Inside each foil wheel of the rover sits a ring that supports the foil's inboard ends and clamps its outboard ends to the hub. Design that ring.

Measure from the wheel's mid-plane, outboard positive. The 32 inboard ends lie with their inner faces at 40.4 mm radius, from -15 to -10 mm. The outboard ends are flat tabs, 0.3 mm thick, between +12 mm and the hub's face at +12.3 mm; they reach in to 33.5 mm radius. Eight M2 screws come through hub and tabs on a 36.6 mm radius, equally spaced, and their tips reach +9 mm. The wheel's leg does not turn. It stands inside the ring from -8 mm inboard and reaches 38.2 mm radius.

The wheel passes 2.2 N m at most and carries up to 44 N, in dry sand. Twelve a year.

The leg leaves little room: 38.2 mm radius inside, 40.4 mm under the foil. I turn the ring from 6061 tube with a 1 mm wall, from 39.35 to 40.35 mm radius. That clears the leg by about 1.1 mm and slips under the foil ends with 0.05 mm to spare. The wall runs to -16 mm, 1 mm past the foil, and its last millimetre tapers by 0.5 mm, so that no sharp edge lies where the foil curls away.

At the hub end a flange reaches in to 33.5 mm radius, as far as the tabs do, so they are clamped over their whole length. It is 3.5 mm thick, and the eight M2 screws engage 3 mm of it. Their share of the torque is 2.2 / 0.0366 / 8 = 7.5 N each, which the clamping carries by friction.

CAD program (CadQuery, mm):

```python
"""Drum. Carries the inboard fingers and clamps the outboard ones against the hub"""

import cadquery as cq

TREAD_R = 61
FOIL = 0.3
CURL_R = 10
TAB_Z = 12
RIM_SCREW_R = 36.6
RIM_SCREWS = 8
TAIL_R = TREAD_R - 2 * CURL_R - 2 * FOIL

DRUM_OUT = [(TAIL_R - 0.55, -16), (TAIL_R - 0.05, -15), (TAIL_R - 0.05, TAB_Z)]
DRUM_IN = [(39.35, -16), (39.35, TAB_Z - 3.5), (33.5, TAB_Z - 3.5), (33.5, TAB_Z)]

result = (
    cq.Workplane("XZ")
    .polyline(DRUM_OUT + DRUM_IN[::-1])
    .close()
    .revolve(360, (0, 0), (0, 1))
    .faces(">Z")
    .workplane(origin=(0, 0, TAB_Z))
    .polarArray(RIM_SCREW_R, 0, 360, RIM_SCREWS)
    .hole(2)
)
```
